A spring bolt holds down a drone's battery, and this part guides it on a flat metal ledge, z = 0. The ledge has M5 threads at (12, ±20) mm. The bolt, of glass-filled nylon, is 28 mm wide and 4.5 mm thick and moves 9.5 mm along x. Its thumb fin has its rear face at x = −3.5 when shut, and must be stopped at x = 6; its wider tail must be stopped at x = 25 on the way back. A 6 mm coil spring behind the fin, axis at z = 7.6, is 25.5 mm long when shut and pushes with up to 15 N. Two ribs beside the spring reach out to y = ±5.7 and travel to x = 9.5. The battery can pull up on the bolt with 120 N at x = −12.

One moulded bridge can guide the bolt, house its spring and stop it at both ends. It spans x = 6 to 25, so its two end faces are the stops.

The slot has 0.25 mm of play above and at each side, enough for dirt without letting the bolt tilt far. An upward pull on the bolt levers against the bridge's front edge: 120 × 37 / 19 = 234 N. A 3 mm roof and two M5 screws close beside the slot take that easily. Glass-filled nylon slides poorly on a bolt of its own kind, but the load is light: the spring tips the bolt with 15 × 7.6 / 19 = 6 N at each end, so at a friction of 0.4 the drag is 2 × 6 × 0.4 = 5 N, a third of the spring's push.

Above the slot runs a tunnel 7 mm wide for the spring, closed by a 3 mm wall at the outer end for it to push on. The tunnel widens over its first 4 mm to admit the bolt's two ribs. Slot and tunnel are open underneath, where the ledge closes them, so the mould's core lifts straight out.

CAD program (CadQuery, mm):

```python
"""Latch keeper."""

import cadquery as cq

DEEP_DRAFT = 1
CLEAR = {3: 3.4, 4: 4.5, 5: 5.5, 6: 6.6}  # ISO 273 medium holes
SLIDE_W = 28
SLIDE_T = 4.5
SLIDE_TRAVEL = 9.5
SLIDE_FIN = (-7, -3.5)
KEEPER_X, KEEPER_WALL, KEEPER_SCREWS, SLIDE_PLAY = (SLIDE_FIN[1] + SLIDE_TRAVEL, 25), 3, ((12, -20), (12, 20)), 0.25
SPRING_D = 6


def disc(d, height, *spots):
    return cq.Workplane("XY").pushPoints(spots).circle(d / 2).extrude(height, taper=DEEP_DRAFT)


def span(x0, x1, y0, y1, height):
    return (
        cq.Workplane("XY", origin=((x0 + x1) / 2, (y0 + y1) / 2, 0))
        .rect(x1 - x0, y1 - y0)
        .extrude(height, taper=DEEP_DRAFT)
    )


KEEPER_TOP, TUNNEL = SLIDE_T + SLIDE_PLAY + KEEPER_WALL, (SPRING_D / 2 + 0.5, SLIDE_T + SPRING_D + 0.5)  # the spring's tunnel: half width, height


def keeper_room():
    (x0, x1), (y, z), w = KEEPER_X, TUNNEL, SLIDE_W / 2 + SLIDE_PLAY
    return (
        span(x0 - 2, x1 + 2, -w, w, SLIDE_T + SLIDE_PLAY)
        .union(span(x0 - 2, x1 - KEEPER_WALL, -y, y, z))
        .union(span(x0 - 2, x0 + 4, -y - 2.7, y + 2.7, z))
    )


(x0, x1), (y, z), half = KEEPER_X, TUNNEL, KEEPER_SCREWS[1][1] + 7
wall = SLIDE_W / 2 + KEEPER_WALL + 0.5
flange = cq.Sketch().rect(x1 - x0, 2 * half).vertices().fillet(3)

result = (
    cq.Workplane("XY", origin=((x0 + x1) / 2, 0, 0))
    .placeSketch(flange)
    .extrude(SLIDE_T, taper=DEEP_DRAFT)
    .union(span(x0, x1, -wall, wall, KEEPER_TOP))
    .union(disc(11, KEEPER_TOP, *KEEPER_SCREWS))
    .union(span(x0, x1, -y - 2.5, y + 2.5, z + 2.5))
    .union(span(x0, x0 + 6.5, -y - 5.2, y + 5.2, z + 2.5))
    .cut(keeper_room())
    .cut(disc(CLEAR[5] + 0.2, KEEPER_TOP, *KEEPER_SCREWS))
)
```
